A reusable surgical instrument clips onto a robot arm with a lever on each side, and comes off when both are squeezed. Design the lever. Datum: its pivot pin, with heights along the instrument.

- Pin: 2 mm coiled spring pin, pressed into ears 10.2 mm apart.
- The instrument's side wall lies 2 mm inward of the pin.
- The edge to be caught is flush with that wall, its underside 20 mm below the pin. Under it is a pocket 1.2 mm deep, with its floor 24.4 mm below the pin.
- A spring, 4 mm outside and 4.6 mm long when fitted, sits 0.8 mm deep in the wall, 16 mm above the pin, and pushes with 3 N.
- A gloved finger and thumb must release it with about 4 N.
- Pushing the instrument on must open it unaided.
- Feeding the tool pulls up to 50 N on each lever.
- Washing, and steam at 134 °C.
- 240 a year.

Steam at 134 °C decides the material: PPSU bears it again and again. The lever is a flat profile, 10 mm thick and 46 mm long, milled from plate. The step above the barb is cut from the wall's side, like the spring's pocket: a cutter that follows the profile would leave a radius as large as the barb, just where the edge must sit.

Below the pin it ends in a barb that reaches 1 mm under the edge, with 0.2 mm of play. A sloped nose lets it ride over the edge when the instrument is pushed on. Above the pin, a pad reaches 22 mm and can move 1.6 mm before it meets the wall. That draws the barb back 1.6 × 20 / 22 = 1.45 mm, so it clears by 0.4 mm. The spring sits in a 4.3 mm pocket behind the pad.

The pin's bore is 2.3 mm. A coiled pin of this size is wider than 2.1 mm when free, and it opens again between the ears, so in a 2.1 mm bore the lever would bind and might not spring shut. On a pin that opens only a little, the lever can shift by (2.3 − 2) / 2 = 0.15 mm. With less play than that, pushing the instrument on could lift the barb against the edge's side, and it would not catch. So the barb's upper face lies 0.2 mm below the edge, and the instrument can rise by 0.2 + 0.15 = 0.35 mm before the barb holds it. A hard squeeze can shift the lever inward as well, and the barb then clears the edge by only 0.45 − 0.15 × 42 / 22 = 0.16 mm.

Off the arm, the spring swings the lever in by another 0.3 mm, until it meets the wall's lower end, 14 mm below the pin. With the shift on the pin, the nose's end comes inward by (0.3 + 0.15) × 24 / 14 − 0.15 = 0.62 mm. It is drawn 1 mm outside the edge, so it still lands outside; 0.7 mm would leave only 0.08 mm.

The barb bears about 2.5 mm inward of the pin, so a 50 N pull tries to open the lever with 125 N mm. The spring resists with 3 × 16 = 48 N mm. With a flat barb, friction would have to supply the rest, a coefficient of about 0.08.

Without friction a flat barb would hold only 48 / 2.5 = 19 N of the 50 N, and soap or fat may leave little friction. So the barb's upper face is sloped, rising inward by 7°, and the edge's underside must match it. The pull then also presses the barb inward with 50 × tan 7° = 6.1 N, which closes the lever with 6.1 × 20 = 122 N mm, and the spring easily holds the remaining 3 N mm. If only the barb's tip bears, 3 mm inward of the pin, 150 − 122 = 28 N mm remain, which the spring holds too. This still needs a test with wet parts.

The edge belongs to the sterile adapter. Its designer is asked to slope the underside over the pocket: from 20 mm below the pin at the wall, it rises inward by 1.2 × tan 7° = 0.15 mm. Under a flat edge the barb's raised tip might not catch, and without friction it would hold only 48 / 3 = 16 N.

The lever is tilted by 7° when the step is cut, so that the cutter reaches the corner behind the barb's raised tip. The square end of a 2 mm cutter then bites up to 0.24 mm into the lever above that corner, and this groove is drawn.

CAD program (CadQuery, mm):

```python
"""Latch lever. A squeeze of 4 N on the pad draws the barb from under the edge, with 0.4 to spare.

The origin is the middle of the pivot pin; x points outward, y up the instrument, z along the pin.
"""

import math
import cadquery as cq

BOX_W = 60
DECK = (428, 450)
LATCH_X, LATCH_Z, LATCH_PIVOT, LATCH_PIN, LATCH_BARB, LATCH_PAD, LATCH_SPRING_AT = (-14, -4), DECK[1], (32, 470), (2, 16), 1, (22, 1.6), 16  # the pad's length and travel

SPRINGS = {  # wire, outside, active coils, free and fitted length
    "Latch spring": (0.4, 4, 3.5, 6.8, 4.6),
}
LATCH_WALL = BOX_W / 2 - LATCH_PIVOT[0]
LATCH_SPRING = (LATCH_WALL - 0.8, LATCH_SPRING_AT, 0)

(pad, travel), wall, catch = LATCH_PAD, LATCH_WALL, LATCH_Z - 0.2 - LATCH_PIVOT[1]  # low enough to catch when the lever sits high on its pin
cutter, lean = 2, math.radians(7)  # the step's cutter, and the barb's slope, by which a pull keeps it under the edge

lever = (
    cq.Workplane("XY")
    .polyline([
        (wall + travel, pad), (wall + travel, 5), (wall + 0.4, 2), (wall + 0.4, catch + 7), (wall, catch + 4),
        (wall, catch + cutter / math.cos(lean)),
        (wall + cutter * math.sin(lean), catch + cutter * math.cos(lean)),  # where the tilted cutter's end bites
        (wall, catch), (wall - LATCH_BARB, catch + LATCH_BARB * math.tan(lean)),
        (wall - LATCH_BARB, catch - 1), (wall + 1, catch - 4), (0.8, catch - 4),
        (2.5, -4), (2.5, 4), (3.3, 10), (3.3, pad),
    ])
    .close()
    .extrude((LATCH_X[1] - LATCH_X[0]) / 2, both=True)
)
lever = lever.edges("|Z").edges(cq.selectors.NearestToPointSelector((0.8, catch - 4, 0))).fillet(1)
lever = lever.edges("|Z").edges(cq.selectors.NearestToPointSelector((3.3, pad, 0))).fillet(1.5)

# the coiled pin opens again between the ears
pin_hole = cq.Workplane("XY").circle((LATCH_PIN[0] + 0.3) / 2).extrude(LATCH_PIN[1], both=True)

spring_seat = (
    cq.Workplane("YZ", origin=LATCH_SPRING)
    .workplane(offset=SPRINGS["Latch spring"][-1])
    .circle(4.3 / 2)
    .extrude(-3)
)

result = lever.cut(pin_hole).cut(spring_seat)
```
